- Carries the lower ball bearing of a pump rotor at 54,000 rpm. It must float in elastomer rings without touching metal, because microscope users notice vibration.
- Depths are from the roof of the base's pocket: 32 mm bore to 11 mm, with a short lead-in at its mouth, then 42 mm bore. A cover closes it at 16.5 mm; the cover's raised nose reaches up to 15.3 mm. A hole in the cover vents the 42 mm bore.
- The bearing, 8 x 22 x 7 mm, lies from 3.5 to 10.5 mm. A 4 mm high M24 x 1 ring holds it from below.
- Available rings, all of 2 mm cord: two of 28.5 mm bore for the sides, two of 26 mm for the ends.
- Thrust is an estimated 68 N downward. Apart from its safety bearing, the rotor's closest gaps are 0.3 mm sideways and 0.5 mm along the axis.
- The bearing is replaced from below with the pump in place.
- Vacuum, inert gas. 3,000 yearly.

To isolate the bearing, the holder is smaller than its pocket everywhere. The 31.7 mm body has 0.15 mm round it, and two O-rings in its grooves, squeezed 20%, centre it. At each end 1.5 mm is left for a 2 mm ring, squeezed 25%, which takes the thrust.

The same clearances limit a shock. The body stops after 0.15 mm sideways, half the rotor's 0.3 mm gap. A raised nose on top and the cover's nose below stop it after 0.3 mm along the axis.

The bearing enters from below against a shoulder, and its retaining ring screws in behind it. A 41 mm flange has two M3 holes for screws that push on the pocket's step and jack the holder out against the grip of its rings.

I turn it from 303 stainless. Over 50 K its 22 mm seat opens about 0.006 mm from a steel bearing ring; aluminium would open about twice that. It also needs no coating in vacuum.

A plain body would shut in air between its two side rings and between the upper one and the top end ring, and this air would seep into the vacuum. So a slot runs along the body, 1 mm wide and 2 mm deep, from 1 mm below the lower groove to 1 mm above the upper one. It passes 0.55 mm under both side rings, more than the 0.4 mm by which they are squeezed, so they can't fill it, and it lets the air out to the vented 42 mm bore. It ends 0.45 mm above the flange, which leaves room for a long-necked cutter.

The part in CadQuery (millimetres):

```python
"""Bearing holder. z = 0 is the flange's lower face, 15 mm below the pocket's roof, and z points up.
HOLDER_Z and BEARING_Z are heights above the underside of the pump's base."""

import cadquery as cq

GROOVE_W = {2: 2.7, 2.5: 3.3}  # by the O-ring's cord
HOLDER_R, HOLDER_Z, HOLDER_H, BEARING_Z, RETAINER_R = 16, 12.5, 13.5, 17, 12
HOLDER_FLANGE_R, HOLDER_FLANGE_T, HOLDER_JACKS = 20.5, 3.5, [(-17.7, 0), (17.7, 0)]  # M3, to jack it out and for a pin spanner
NOSE_R = 13
NOSE_H = 1.2
VENT_W, VENT_DEPTH, VENT_END = 1, 2, 1  # slot that vents the side rings, and how far it runs past their grooves


def turned(outside, inside, grooves=()):
    """Revolves the section between two profiles, less outside grooves (root radius, middle height, width)."""
    body = cq.Workplane("XZ").polyline(outside + inside[::-1]).close().revolve(360, (0, 0), (0, 1))
    for r, z, w in grooves:
        body = body.cut(cq.Workplane("XZ").center(r + 2, z).rect(4, w).revolve(360, (-r - 2, 0), (-r - 2, 1)))
    return body


HOLDER_SEAT = BEARING_Z - HOLDER_Z
HOLDER_OUT = [(HOLDER_FLANGE_R, 0), (HOLDER_FLANGE_R, HOLDER_FLANGE_T), (HOLDER_R - 0.15, HOLDER_FLANGE_T), (HOLDER_R - 0.15, HOLDER_H - 0.6),
              (HOLDER_R - 0.75, HOLDER_H), (NOSE_R, HOLDER_H), (NOSE_R, HOLDER_H + NOSE_H)]
HOLDER_IN = [(RETAINER_R, 0), (RETAINER_R, HOLDER_SEAT - 1), (RETAINER_R + 0.2, HOLDER_SEAT - 1), (RETAINER_R + 0.2, HOLDER_SEAT + 0.5),
             (11, HOLDER_SEAT + 0.5), (11, HOLDER_SEAT + 7), (9.5, HOLDER_SEAT + 7), (9.5, HOLDER_H + NOSE_H)]  # M24 x 1, relief, seat of a 608
HOLDER_GROOVES = [(HOLDER_R - 1.6, z, GROOVE_W[2]) for z in (6.3, 10.3)]

jacks = cq.Workplane("XY").pushPoints(HOLDER_JACKS).circle(1.5).extrude(HOLDER_H)

z0, z1 = [z for _, z, _ in HOLDER_GROOVES]
vent = (cq.Workplane("XZ").workplane(offset=HOLDER_R - 0.15 - VENT_DEPTH).center(0, (z0 + z1) / 2)
        .slot2D(z1 - z0 + GROOVE_W[2] + 2 * VENT_END, VENT_W, 90).extrude(VENT_DEPTH + 1))

result = turned(HOLDER_OUT, HOLDER_IN, HOLDER_GROOVES).cut(jacks).cut(vent)
```
